Operators with gloves fill a drone's 10 litre spray tank through a neck on its top. This cap closes it, and must not lose its gasket in a field.

Datum: the neck's mouth, on its axis. The polyethylene neck has an M56 × 2 thread, 11.5 mm long, and a flange 14.5 mm below the mouth. The gasket is flat EPDM, 46 × 56.5 × 2 mm, and seals at 1.6 mm. A bought breather valve snaps into a 16 mm hole and covers 22 mm on top; it lets air in while the pumps draw 5 l/min.

The battery's end stands 40 mm from the axis on one side, higher than the cap. Binder sloshes against the cap in flight, and it lies in the sun. 300 a year.

PP resists the binder and is tough enough for a cap that gets dropped. Plain PP turns brittle in the sun, so the grade must be UV-stabilised. I mould it with a plain bore and cut the M56 × 2 thread on a lathe. At 300 a year that is simpler than a mould with an unscrewing core.

The top is 2.4 mm thick, the wall about 2.5 mm outside the thread, and the skirt is 12.5 mm deep, which clears the neck's flange by 3.6 mm. The thread has 9 mm, or four and a half turns.

Behind the thread a relief of 57 mm takes the 56.5 mm gasket. The thread's crests stand at about 54 mm, so the gasket snaps in and stays with the cap. The relief stops 0.1 mm short of the gasket's seat, so that the tool does not scratch it.

Sixteen ribs, 2.5 mm proud, give a wet glove its grip. Over them the cap reaches 33 mm from its axis, 7 mm short of the battery. The breather's hole is in the middle, and low beads run over the top.

The part in build123d (millimetres):

```python
"""Filler cap. z = 0 is the inside of its top, 1.6 mm above the neck's mouth when the cap is tight."""

import math
from build123d import *

DRAFT = 0.7
FILLER = {"d": 56, "y": 176, "seat": 232, "hole": 50, "bore": 46, "ribs": 16, "vent": 16, "spokes": 3}
NECK_PITCH = 2
CAP_BEAD, CAP_HUB_R = (1.6, 1), 13  # width and height of the rim, ring and spokes on the filler cap
CAP_WALL = 2.4
CAP_SKIRT = 12.5
CAP_RELIEF = 3.5
CAP_STEP = 0.1  # the thread's relief stops short of the gasket's moulded seat, which the grooving tool must not rub
GASKET_OVER = 0.5  # a gasket is wider than its cap's thread, and snaps into the relief behind it


def outline(points, radius=0, inset=0):
    with BuildSketch() as sketch:
        Polygon(*points, align=None)
        if inset:
            offset(amount=-inset, kind=Kind.INTERSECTION)
        if radius:
            fillet(sketch.vertices(), radius)
    face = sketch.face()
    return face if face.normal_at().Z > 0 else -face


def oblong(w, h, radius=0, at=(0, 0)):
    return outline([(at[0] + x * w / 2, at[1] + y * h / 2) for x, y in ((1, -1), (1, 1), (-1, 1), (-1, -1))], radius)


def drafted(face, z0, z1, draft=DRAFT):
    """A prism from z0 to z1 that narrows toward z1."""
    face = face.moved(Location((0, 0, z0)))
    return Solid.extrude_taper(face if z1 > z0 else -face, (0, 0, z1 - z0), draft)


def rod(a, b, d, draft=0):
    """A round bar from a to b, d across at a."""
    way = Vector(b) - Vector(a)
    if not draft:
        return Solid.make_cylinder(d / 2, way.length, Plane(a, z_dir=way))
    return Solid.make_cone(d / 2, d / 2 - way.length * math.tan(math.radians(draft)), way.length, Plane(a, z_dir=way))


def around(shape, count=4, start=0):
    return [shape.rotate(Axis.Z, start + k * 360 / count) for k in range(count)]


def flutes(count, r, w, h, z0, z1):
    """Grip ribs round a cap or sleeve, standing h proud of the radius r."""
    return around(drafted(oblong(h + 1, w, at=(r + (h - 1) / 2, 0)), z0, z1, 0.55), count)


cut = True
neck = FILLER
cut = cut

d, core = neck["d"] + 2 * CAP_WALL + 0.4, neck["d"] - NECK_PITCH
with BuildPart() as part:
    add(rod((0, 0, -CAP_SKIRT), (0, 0, CAP_WALL), d, DRAFT))
    fillet(part.edges().sort_by(Axis.Z)[-1], 2)
    add(flutes(neck["ribs"], d / 2, 3, 2.5, -CAP_SKIRT, 0))
    if neck["spokes"]:
        with BuildSketch(Plane.XY.offset(CAP_WALL)):
            for r in (core / 2, CAP_HUB_R):
                Circle(r + CAP_BEAD[0] / 2)
                Circle(r - CAP_BEAD[0] / 2, mode=Mode.SUBTRACT)
            with PolarLocations((core / 2 + CAP_HUB_R) / 2, neck["spokes"], 90):
                Rectangle(core / 2 - CAP_HUB_R, CAP_BEAD[0])
        extrude(amount=CAP_BEAD[1])
    add([rod((0, 0, -CAP_SKIRT), (0, 0, 0), core - 0.4, DRAFT), rod((0, 0, 0), (0, 0, CAP_WALL), neck["vent"])], mode=Mode.SUBTRACT)
    if cut:
        add([rod((0, 0, -CAP_SKIRT), (0, 0, -CAP_RELIEF), neck["d"]), rod((0, 0, -CAP_RELIEF), (0, 0, -CAP_STEP), neck["d"] + 2 * GASKET_OVER)], mode=Mode.SUBTRACT)

result = part.part
```
